Under a small inspection robot, a removable belly plate closes the hull against silt and splashes, and it needs a flat land to seal on. From the middle of the hull, the land sits inside walls 504 mm apart across and 634 mm lengthwise; two inner walls stand on it 189 mm either side of the centreline, each loaded with up to 800 N at the axles, 216 mm fore and aft. The plate's sponge gasket is 18 mm wide with its outer edge at 496 x 626 mm, and must be squeezed from 3 to 2 mm by 14 M4 screws at (±239, 0), (±239, ±150), (±239, ±304) and (±80, ±304), while motors 54 mm thick, up to 123 mm fore and aft of the middle, go in and out from below. Five a year.

This piece is a sealing land that must also leave the hull open for the motors. I laser-cut it in one piece from 3 mm 5052 and weld it to the walls, with 0.1 mm of play all round.

The rim is 22 mm wide, so its inner edge meets the gasket's and the whole 18 mm of sponge is backed. Two cross straps, 30 mm wide and 186 mm from the middle, tie the feet of the inner walls near the axles; without them those feet would span 590 mm unsupported. Between the straps the opening is 460 x 342 mm, which clears the outermost motors by 21 mm.

The 14 holes are 7.1 mm, for clinch standoffs 5 mm long. These stand 2 mm proud of the 3 mm sheet, so the belly plate stops on metal and the gasket always ends at 2 mm, however hard the screws are tightened.

CAD program (build123d, mm):

```python
"""Bottom frame. The land for the belly gasket, with the two cross straps."""

from build123d import *

WALL = 3
PLAY = 0.2
HULL_W = 510
HULL_L = 640
SIDE_X = HULL_W / 2 - WALL
STOP_NUT = (4, 7.1, 5)  # clinch standoff M4 x 5, its head flush with the hull's inner face
FRAME_RIM, STRAP_Y, STRAP_W = 22, 186, 30
BELLY_X, BELLY_Y = SIDE_X - 13, HULL_L / 2 - WALL - 13
BELLY_SCREWS = [(x, y) for x in (-BELLY_X, BELLY_X) for y in (-BELLY_Y, -150, 0, 150, BELLY_Y)] + [(x, y) for x in (-80, 80) for y in (-BELLY_Y, BELLY_Y)]


def holes(points, d, plane=Plane.XY):
    """Circles of one size, to be cut through a piece."""
    with BuildSketch(plane) as circles:
        with Locations(*points):
            Circle(d / 2)
    return circles.sketch


width, length = 2 * SIDE_X, HULL_L - 2 * WALL
bay = length / 2 - FRAME_RIM - STRAP_Y - STRAP_W / 2
with BuildPart() as frame:
    with BuildSketch():
        RectangleRounded(width - PLAY, length - PLAY, 3)
        RectangleRounded(width - 2 * FRAME_RIM, 2 * STRAP_Y - STRAP_W, 6, mode=Mode.SUBTRACT)
        with GridLocations(1, 2 * STRAP_Y + STRAP_W + bay, 1, 2):
            RectangleRounded(width - 2 * FRAME_RIM, bay, 6, mode=Mode.SUBTRACT)
    extrude(amount=WALL)
    extrude(holes(BELLY_SCREWS, STOP_NUT[1]), amount=WALL, mode=Mode.SUBTRACT)

result = frame.part
```
